Inside the wrist box of a pneumatic glove lies an ABS air distributor, a straight tube moulded open at both ends. Both ends must be closed for good.

From the end face: the tube is 7.2 mm outside and 4.8 mm in bore, and the bore is parallel for the first 1.8 mm. The nearest side passage begins 3.3 mm in and must stay clear. Outside there is over 5 mm of room before the box.

The air inside cycles between -55 and 150 kPa, and a leak here means a returned glove. The end will never be opened again. With two a glove, we need 60,000 a year, and an operator should be able to place them by hand without aiming.

The closure is permanent and the tube is ABS, so I make the stopper in ABS too and weld it ultrasonically. That gives a continuous seal with no ring or glue to age.

A plug 4.6 mm across and 1.8 mm long centres it in the 4.8 mm bore. Its chamfered end finds the hole by itself, and it stops 1.5 mm short of the side passage. A flange 1 mm thick matches the tube's 7.2 mm outside.

Under the flange runs a ridge 0.4 mm high, 0.7 mm wide at its base and 0.2 mm at its crest. It sits on a 6 mm circle, in the middle of the tube's end face. The weld's energy gathers there and melts it into a closed ring. At 150 kPa the air pushes on that circle with only 4 N.

The model, in build123d:

```python
"""Stopper. Closes an end of the distributor"""

from build123d import *

GALLERY_D = 7.2
GALLERY_BORE = 4.8
STOPPER_L, STOPPER_T = 1.8, 1
DIRECTOR_H = 0.4  # the ridge that melts in an ultrasonic weld is drawn unmelted
LOW = (Align.CENTER, Align.CENTER, Align.MIN)
HIGH = (Align.CENTER, Align.CENTER, Align.MAX)


def turned(profile):
    """A solid of revolution about x through points (x, diameter)."""
    with BuildPart(mode=Mode.PRIVATE) as solid:
        with BuildSketch():
            Polygon(*[(x, d / 2) for x, d in profile], align=None)
        revolve(axis=Axis.X)
    return solid.solid()


def upright(solid):
    return solid.moved(Rot(0, -90, 0))


with BuildPart() as stopper:
    Cylinder(GALLERY_D / 2, STOPPER_T, align=LOW)
    Cylinder(GALLERY_BORE / 2 - 0.1, STOPPER_L, align=HIGH)
    chamfer(stopper.edges().sort_by(Axis.Z)[0], 0.4)
    ring = (GALLERY_D + GALLERY_BORE) / 2
    add(upright(turned([(0, ring - 0.7), (-DIRECTOR_H, ring - 0.2), (-DIRECTOR_H, ring + 0.2), (0, ring + 0.7)])))

result = stopper.part
```
